- Lever on a drone's aileron, through which the servo's link turns it.
- Datum: the hinge axis; y aft, z up.
- The link's ball, 6 mm long, is held against the lever's side by an M3 x 10 screw, 32 straight below the hinge, so that the ratio to the servo's 32 mm arm is 1:1.
- The aileron is hollow, of polycarbonate, with 1 mm walls. At y = 12 its surfaces lie at z = 11.9 and -13.5; at y = 36, at 6.2 and -11.8.
- Both walls have a round-ended slot 6.2 wide, cut square to the underside: from y = 9.4 to 40.5 in the lower wall, and from 7.5 to 39.3 in the upper one.
- The servo's peak of 6 N m puts 188 N into the link, both ways.
- Outdoors; ±20° of travel.
- 120 a year, half of them for the right wing.

A thin-walled aileron would dent if the lever were fixed to one wall, so the horn goes through both and is bonded in each. Its tab is 24 mm long, from y = 12 to 36, and ends 0.1 mm under the upper surface.

I cut it from 6 mm 6061 plate. That fills the 6.2 mm slots with 0.1 mm of glue a side, and gives the M3 thread 6 mm. The screw fills 4 of them, 1.3 diameters, which is enough for an M3 in 6061, so no nut is needed. Below the wing the plate tapers forward to a round eye of 5.5 mm radius, which brings the thread right under the hinge at z = -32.

The plate itself is strong enough. Where the arm meets the tab it is 13 mm wide, with its middle 12 mm above the link, so 188 N makes 2.3 N m on a 13 x 6 mm section: about 14 MPa. The ball pulls 6 mm beside the plate's middle, which also bends it sideways with 1.1 N m and adds at most 14 MPa. The sum, 28 MPa, is a tenth of what 6061-T6 yields at. Being flat, the same piece serves the other wing. After the laser it is drilled, tapped and tumbled.

The glue is the weak spot. The link pulls 41 mm below the upper wall, and the walls are 21 mm apart, so the lower one takes 188 x 41 / 21 = 367 N. On two sides of 24 x 1 mm that is 7.6 MPa, which leaves epoxy on polycarbonate no margin. So I have the gaps at the slots' ends filled with thickened epoxy too, and a 3 mm fillet of it laid along both sides of the tab under the aileron. The tab and the polycarbonate round it are sanded bare first, as a fillet on paint would hold no better than the paint. That brings the lower wall's glue down to 1.9 MPa, and the upper wall's 179 N can bear on the filled ends, at 33 MPa, about half of what polycarbonate yields at.

The model, in build123d, shows the horn without its glue:

```python
"""Aileron horn. Its tab passes both walls of the surface.

Drawn flat: from the hinge axis x points aft and y up, and z runs along the hinge, with the plate evenly about z = 0.
"""

import math
from bisect import bisect
from build123d import *

SPAN = 5000
BOND = 0.1
SEAM = 0.09
SKIN_WALL = 1.5
LIGHT_WALL = 0.95  # the wing's lower skins, which lift stretches, and the stabiliser's
CHORD = 510
TIP_CHORD = 362
TIP_CAP = 120
WING_FOIL = {1: [(0, 0), (0, 0.052), (0.12, 0.135), (0.42, 0.1363), (0.66, 0.0799)],
             -1: [(0, 0), (0, 0.035), (0.12, 0.05), (0.42, 0.0406), (0.66, 0.0238)]}
BOOM_X, BOOM_HALF = 930, 46
OUTER_X = BOOM_X + BOOM_HALF + 1.5
OUTER_SPAN = SPAN / 2 - TIP_CAP - OUTER_X
SPIGOT_LAP = 12
AILERON_CHORD = 95
LUG_REACH = 18
HORN = 6
HORN_TAB = (12, 36)  # bonded in both walls, with the slots' ends filled and a 3 mm fillet of epoxy along each side under the aileron
ARM = 32
CUT = Mode.SUBTRACT


def faired(rows, nose=False):
    """A smooth curve through rows (station, values...) that never overshoots them, and runs on straight; with nose it starts round."""
    along = (lambda s: math.sqrt(max(s - rows[0][0], 0))) if nose else (lambda s: s)
    at = [along(row[0]) for row in rows]
    rates = [[(v - u) / (t - s) for u, v in zip(a[1:], b[1:])] for a, b, s, t in zip(rows, rows[1:], at, at[1:])]
    slopes = [rates[0], *([2 * p * q / (p + q) if p * q > 0 else 0 for p, q in zip(a, b)] for a, b in zip(rates, rates[1:])), rates[-1]]

    def values(station):
        k = min(max(bisect(at, along(station)) - 1, 0), len(rows) - 2)
        h = at[k + 1] - at[k]
        t, past = min((along(station) - at[k]) / h, 1), max(along(station) - at[-1], 0)
        return [(1 + 2 * t) * (1 - t) ** 2 * a + t * (1 - t) ** 2 * h * p + t * t * (3 - 2 * t) * b + (t * t * (t - 1) * h + past) * q
                for a, b, p, q in zip(rows[k][1:], rows[k + 1][1:], slopes[k], slopes[k + 1])]

    return values


def stations(start, end, step, nose=0):
    """Even stations; over the first nose millimetres they crowd toward the tip."""
    crowd = round(2 * nose / step)
    count = max(round((end - start - nose) / step), 1)
    return [start + 0.3 + (nose - 0.3) * (k / crowd) ** 1.8 for k in range(crowd)] + [start + nose + (end - start - nose) * k / count for k in range(count + 1)]


BOX_RING = [(0, 1), (0, 1), (1, 3), (3, 4), (3, 4), (4, 6), (6, 7), (6, 7)]  # a ring of eight points: lines and two corner arcs


def normals(rings, i):
    """Outward unit normals along ring i."""
    ring, before, after = rings[i], rings[max(i - 1, 0)], rings[min(i + 1, len(rings) - 1)]
    last = len(ring) - 1
    spans = BOX_RING if len(ring) == 8 else [(max(j - 1, 0), min(j + 1, last)) for j in range(len(ring))]
    ways = [(ring[b] - ring[a]).cross(q - p).normalized() for (a, b), p, q in zip(spans, before, after)]
    sign = math.copysign(1, ways[last // 2].dot(ring[last // 2] - (ring[0] + ring[last]) / 2))
    return [way * sign for way in ways]


def inset(rings, depth):
    return [[p - n * depth for p, n in zip(ring, normals(rings, i))] for i, ring in enumerate(rings)]


def sliced(rings, plane):
    """The ring in which a plane cuts the body."""
    ring = []
    for line in zip(*rings):
        off = [(p - plane.origin).dot(plane.z_dir) for p in line]
        k = min(range(len(line) - 1), key=lambda i: (off[i] * off[i + 1] > 0, abs(off[i] + off[i + 1])))
        ring.append(line[k] + (line[k + 1] - line[k]) * (off[k] / (off[k] - off[k + 1])))
    return ring


def edges_of(ring):
    if len(ring) == 8:
        return [Edge.make_line(*ring[:2]), Edge.make_three_point_arc(*ring[1:4]), Edge.make_line(*ring[3:5]),
                Edge.make_three_point_arc(*ring[4:7]), Edge.make_line(*ring[6:])]
    return [Edge.make_spline(ring, parameters=list(range(len(ring))))]


def half_body(rings, skirt=None):
    """The solid through the rings, flat at their rims, or running on past them by skirt."""
    wires = []
    for ring in rings:
        back = [ring[-1], ring[-1] + skirt, ring[0] + skirt, ring[0]] if skirt else [ring[-1], ring[0]]
        wires.append(Wire([*edges_of(ring), *(Edge.make_line(a, b) for a, b in zip(back, back[1:]))]))
    return Solid.make_loft(wires, ruled=len(rings) == 2)


def run_out(rings, depth, past, nose=False):
    """The rings moved in by depth, and drawn out by past at each open end."""
    first = rings[0]
    way = (first[len(first) // 2] - first[0]).cross(first[-1] - first[0]).normalized()
    way *= math.copysign(1, way.dot(rings[-1][0] - first[0]))
    moved = inset(rings, depth)
    if nose:
        front = [p + way * (depth - way.dot(p - first[0])) for p in moved[0]]
    else:
        front = sliced(moved[:2], Plane(first[0] - way * past, z_dir=way))
    return [front, *moved[1:-1], sliced(moved[-2:], Plane(rings[-1][0] + way * past, z_dir=way))]


def shell(rings, wall, inward, nose=False):
    """A formed half shell, open toward inward."""
    return half_body(rings).cut(half_body(run_out(rings, wall, 2, nose), Vector(inward) * 5))


def whole_body(sections):
    """The solid through closed sections, each of two rings that start at one point."""
    return Solid.make_loft([Wire([*edges_of(a), *([Edge.make_line(a[-1], b[-1])] if (a[-1] - b[-1]).length > 0.01 else []), *edges_of(b[::-1])]) for a, b in sections])


def flat(points, plane):
    return [tuple(plane.to_local_coords(p))[:2] for p in points]


def outline(points):
    """A face inside a smooth line that is closed straight."""
    points = [Vector(*p) for p in points]
    face = Face(Wire([Edge.make_spline(points), Edge.make_line(points[-1], points[0])]))
    return face if face.normal_at().Z > 0 else -face


def block(x0, x1, y0, y1, z0, z1):
    return Solid.make_box(x1 - x0, y1 - y0, z1 - z0, Plane((x0, y0, z0)))


def under(thickness):
    """The sketch plane of a flat piece that lies evenly about z = 0."""
    return Plane.XY.offset(-thickness / 2)


def polar(radius, angle):
    return radius * math.cos(math.radians(angle)), radius * math.sin(math.radians(angle))


def foil_points(controls):
    points = []
    for k in range(17):
        t = k / 16
        weights = [math.comb(4, i) * t ** i * (1 - t) ** (4 - i) for i in range(5)]
        points.append([sum(w * c[axis] for w, c in zip(weights, controls)) for axis in (0, 1)])
    u, h = controls[-1]
    count = round((1 - u) / (u - points[-2][0]))
    return points + [[u + (1 - u) * k / count, h * (1 - k / count)] for k in range(1, count + 1)]


class Panel:
    """A straight-tapered flying surface: x along its span, y aft from the root's leading edge."""

    def __init__(self, foil, start, end, chord, tip_chord, sweep=0, flap=0, thin=1, bays=1, bond=BOND, walls=(SKIN_WALL, LIGHT_WALL)):
        self.foil, self.start, self.end, self.chord, self.tip_chord = foil, start, end, chord, tip_chord
        self.sweep, self.flap, self.thin, self.bays = sweep, flap, thin, bays
        self.wall, self.bond = dict(zip((1, -1), walls)), bond
        self.seat = {side: wall + bond for side, wall in self.wall.items()}  # ribs end this far under each surface
        self.rake = math.atan2(sweep + tip_chord - chord, end - start)  # of the trailing edge and the hinge
        self.slope = {s: thin * foil[s][-1][1] / (1 - foil[s][-1][0]) / math.cos(self.rake) for s in (1, -1)}
        upper, lower = (math.atan(self.slope[s]) for s in (1, -1))
        self.hinge_z = flap * math.tan((upper - lower) / 2)
        self.nose = math.hypot(flap, self.hinge_z) * math.sin((upper + lower) / 2) + SEAM  # radius of the flap's nose
        self.lip = 4 + self.nose / 5  # the skins end this far ahead of the hinge
        self.hinge = Pos(0, chord - flap / math.cos(self.rake), self.hinge_z) * Rot(0, 0, math.degrees(self.rake))

    def ring(self, x, side):
        share = (x - self.start) / (self.end - self.start)
        chord = self.chord + (self.tip_chord - self.chord) * share
        return [Vector(x, self.sweep * share + chord * u, side * (SEAM + chord * h * self.thin)) for u, h in foil_points(self.foil[side])]

    def rings(self, side):
        return [self.ring(self.start, side), self.ring(self.end, side)]

    def skin(self, side):
        return shell([self.ring(x, side) for x in stations(self.start, self.end, (self.end - self.start) / self.bays)], self.wall[side], (0, 0, -side))

    def wedge(self, y, side, depth=0):
        """Height over the hinge of the straight rear part, at y behind the hinge and depth under the skin."""
        return side * (SEAM + (self.flap - y) * self.slope[side] - depth * math.hypot(1, self.slope[side])) - self.hinge_z

    def inside(self, plane, thickness, rear):
        """The face of a rib in plane, from the nose back to rear."""
        upper, lower = (flat(sliced(inset(self.rings(s), self.seat[s]), plane.offset(thickness / 2)), plane) for s in (1, -1))
        nose = max(upper[0][0], lower[0][0]), (upper[0][1] + lower[0][1]) / 2
        count = sum(p[0] < rear for p in upper) + 1
        return outline([*lower[count - 1:0:-1], nose, *upper[1:count]]).intersect(block(-600, rear, -99, 99, -1, 1)).faces()[0]

    def spigot(self, start, rear):
        """The face that fits between the skins all through a lap from start."""
        near, far = (self.inside(Plane.YZ.offset(start + lap), 0, rear) for lap in (0, SPIGOT_LAP))
        return near.intersect(far).faces()[0]

    def station(self, along):
        """The plane square to the hinge, along it."""
        return Plane(self.hinge * Plane.YZ.offset(along).location)

    @property
    def spar_y(self):
        """The hinge spar's rear face, from the hinge."""
        return -self.nose - LUG_REACH

    def cap(self, rows, wall=0, hollow=None):
        """The rounded end beyond the tip, or with wall the room inside it."""
        row, sections = faired(rows), []
        last, count = hollow or rows[-1][0], 2 * len(rows) + 2
        for k in range(count):
            way = (last - BOND - wall) * math.sin(math.pi / 2 * k / count) / math.sin(math.pi / 2 * (count - 1) / count) + BOND + wall
            front, rear, share, turn = row(way)
            out, droop = map(sum, zip(*(polar(way / 100, row(way * (i + 0.5) / 100)[3]) for i in range(100))))
            section = Plane(Pos(self.end + out, self.sweep, -droop) * Rot(0, turn, 0))
            front, rear, pair = front + 2 * wall, rear - 12 * wall, []
            for side in (1, -1):
                deep = self.tip_chord * share * self.thin - wall / max(h for _, h in foil_points(self.foil[side]))
                pair.append([section.from_local_coords((0, front + (rear - front) * u, side * (max(deep, 8) * h + 0.4 * u))) for u, h in foil_points(self.foil[side])])
            sections.append(pair)
        return whole_body(sections)


OUTER_PANEL = Panel(WING_FOIL, 0, OUTER_SPAN, CHORD, TIP_CHORD, flap=AILERON_CHORD)


def rib(face, thickness, holes=(), pockets=()):
    """holes: x, y, diameter; pockets: x, y, width, height, corner radius."""
    with BuildPart() as piece:
        with BuildSketch(under(thickness)):
            add(face)
            for x, y, d in holes:
                with Locations((x, y)):
                    Circle(d / 2, mode=CUT)
            for x, y, wide, high, corner in pockets:
                with Locations((x, y)):
                    RectangleRounded(wide, high, corner, mode=CUT) if corner else Rectangle(wide, high, mode=CUT)
        extrude(amount=thickness)
    return piece.part


panel = OUTER_PANEL

(front, rear), eye = HORN_TAB, 5.5
with BuildSketch() as face:
    Polygon((front, panel.wedge(front, 1, 0.2)), (front, panel.wedge(front, -1, -1)), (-4, 3.5 - ARM), (3.5, -4 - ARM),
            (rear, panel.wedge(rear, -1, -2)), (rear, panel.wedge(rear, 1, 0.2)), align=None)
    with Locations((0, -ARM)):
        Circle(eye)

result = rib(face.sketch, HORN, [(0, -ARM, 3)])
```
